This is the floor of a quadcopter's body. It lies on four arm roots and carries everything above them. Datum: body centre, x right, y forward.

- Arm screws, M3 from below, at (±29, ±27) and (±15.25, ±15.25). The second four run on upward as board studs. Nobody can reach a spanner in from above.
- Posts on top, M3 from below: (±23, ±37.5), (±26.5, 89), (±16, -99.5).
- Boards: 20 mm M2 square at the centre; 20 mm M2 and 30.5 mm M3 squares at (0, -63.5).
- Two upright camera plates, 2.5 mm thick, at x ±10.75, with 6 mm tabs at y 73.5 and 97.5.
- Receiver leads pass through near y 51.

Each arm brings 11 N m of bending into its root. The propellers reach in as far as x ±62. Outdoor use; 5,000 a year.

One flat sheet can hold all these faces in line, so I rout the floor from 3 mm phenolic laminate, 208 mm long and 67 mm wide. It is widest beside the arm screws, where the bending enters, and stays at least 28 mm clear of the propellers.

The eight arm screws run into press-in nuts, since no spanner reaches them. Their holes are 4.25 mm and left sharp, so that each nut bears on the full face around its hole. Post holes are 3.4 mm, plain clearance for M3.

The camera tabs enter slots with 0.1 mm of play. A round cutter can't leave square corners, so each slot has 1.6 mm corner reliefs, and a 0.3 mm chamfer on top leads the tabs in. An 8 mm hole passes the receiver leads, with two 2 mm tie holes just ahead of it. At full thrust the arms bend the plate at an estimated 80 MPa, too much for phenolic, so flight needs carbon laminate.

The model, in CadQuery:

```python
"""Main plate. The floor above the arm roots: camera bay, flight stack and transmitter bay."""

import cadquery as cq

PLATE_T = 3
CAMERA_T = 2.5
M2_CLEAR = 2.4
M3_CLEAR = 3.4
LEAD_IN = 0.3
NUT_HOLE = 4.25  # left sharp: the nut has the lead-in, and bears on all the face round the hole
TAB_PLAY = 0.1
RELIEF_D = 1.6  # corner relief of a tab slot
BOARD_M3, BOARD_M2 = 30.5, 20
VTX_Y = -63.5
ROOT_NUT = (29, 27)
ROOT_POST = (23, 37.5)
FRONT_POST = (26.5, 89)
REAR_POST = (16, -99.5)
NOSE_HALF = [(0, 105, 12), (8, 102, 12), (19, 105, 10), (28, 100.5, 10), (31.5, 86.5, 5)]
MAIN_HALF = [*NOSE_HALF, (26.5, 81, 3), (27.5, 46, 4), (34, 28, 5), (30.5, 17, 12), (30.5, -17, 12), (34, -28, 5), (28.5, -45, 3), (29, -54, 2),
             (23.5, -60, 3), (23.5, -73, 2), (30.5, -78.5, 3), (24.5, -84, 2), (23.5, -103.5, 3), (15, -103.5, 10), (0, -100, 50)]
NOSE_WINDOW = [(0, 81.5, 2), (5.5, 77.5, 2), (5.5, 66.5, 2), (0, 62.5, 2)]
TAIL_WINDOW = [(0, -76, 2), (8, -80.5, 2), (6.5, -95.5, 2)]
VTX_SLOT = [(0, -52.5, 1.5), (3, -55, 2), (3, -72, 2), (0, -74.5, 1.5)]
EAR_PITCH, EAR_D = (52, 30), 3  # tie holes beside the transmitter bay
LEAD_HOLE_D, LEAD_HOLE_Y = 8, 51  # way for the receiver's leads
TIE_PITCH, TIE_Y, TIE_D = 8, 59, 2
CAMERA_GAP = 19
CAMERA_X = (CAMERA_GAP + CAMERA_T) / 2
TAB_L = 6
LOWER_TABS = (73.5, 97.5)
QUADRANTS = [(-1, 1), (1, 1), (1, -1), (-1, -1)]  # front left, front right, rear right, rear left


def four(x, y):
    return [(sx * x, sy * y) for sx, sy in QUADRANTS]


def pair(x, y):
    return [(-x, y), (x, y)]


POSTS = four(*ROOT_POST) + pair(*FRONT_POST) + pair(*REAR_POST)
STACK = four(BOARD_M3 / 2, BOARD_M3 / 2)


def across_y(half):
    """A whole outline from its right half."""
    return [(-x, y, r) for x, y, r in half] + [(x, y, r) for x, y, r in reversed(half) if x]


def outline(corners):
    """A sketch through the corners, each rounded to its own radius."""
    points = [c[:2] for c in corners]
    sketch = cq.Sketch().polygon(points + points[:1])
    for x, y, radius in corners:
        sketch = sketch.reset().vertices(cq.selectors.NearestToPointSelector((x, y, 0))).fillet(radius)
    return sketch.reset()


def tab_slot():
    """The slot for one camera plate tab, with corners relieved for the cutter."""
    x, y = (CAMERA_T + TAB_PLAY) / 2, (TAB_L + TAB_PLAY) / 2
    r = RELIEF_D / 2
    return (
        cq.Workplane("XY")
        .moveTo(-x, -y)
        .lineTo(x, -y)
        .threePointArc((x + r, -y + r), (x, -y + 2 * r))
        .lineTo(x, y - 2 * r)
        .threePointArc((x + r, y - r), (x, y))
        .lineTo(-x, y)
        .threePointArc((-x - r, y - r), (-x, y - 2 * r))
        .lineTo(-x, -y + 2 * r)
        .threePointArc((-x - r, -y + r), (-x, -y))
        .close()
        .extrude(PLATE_T)
    )


def top_rims(plate):
    """The edges round all openings that a plate's upper face has so far."""
    return [edge for rim in plate.faces(">Z").val().innerWires() for edge in rim.Edges()]


plate = cq.Workplane("XY").placeSketch(outline(across_y(MAIN_HALF))).extrude(PLATE_T)
for tab_y in LOWER_TABS:
    for x, y in pair(CAMERA_X, tab_y):
        plate = plate.cut(tab_slot().translate((x, y, 0)))
plate = plate.newObject(top_rims(plate)).chamfer(LEAD_IN)

for window in (NOSE_WINDOW, VTX_SLOT, TAIL_WINDOW):
    plate = plate.cut(cq.Workplane("XY").placeSketch(outline(across_y(window))).extrude(PLATE_T))

result = (
    plate.faces(">Z").workplane(origin=(0, 0, 0))
    .pushPoints(four(*ROOT_NUT) + STACK).hole(NUT_HOLE)
    .pushPoints(POSTS).hole(M3_CLEAR)
    .rarray(BOARD_M2, BOARD_M2, 2, 2).hole(M2_CLEAR)
    .pushPoints([(0, LEAD_HOLE_Y)]).hole(LEAD_HOLE_D)
    .pushPoints(pair(TIE_PITCH / 2, TIE_Y)).hole(TIE_D)
    # transmitter bay
    .center(0, VTX_Y)
    .rarray(BOARD_M2, BOARD_M2, 2, 2).hole(M2_CLEAR)
    .rarray(BOARD_M3, BOARD_M3, 2, 2).hole(M3_CLEAR)
    .rarray(*EAR_PITCH, 2, 2).hole(EAR_D)
)
```
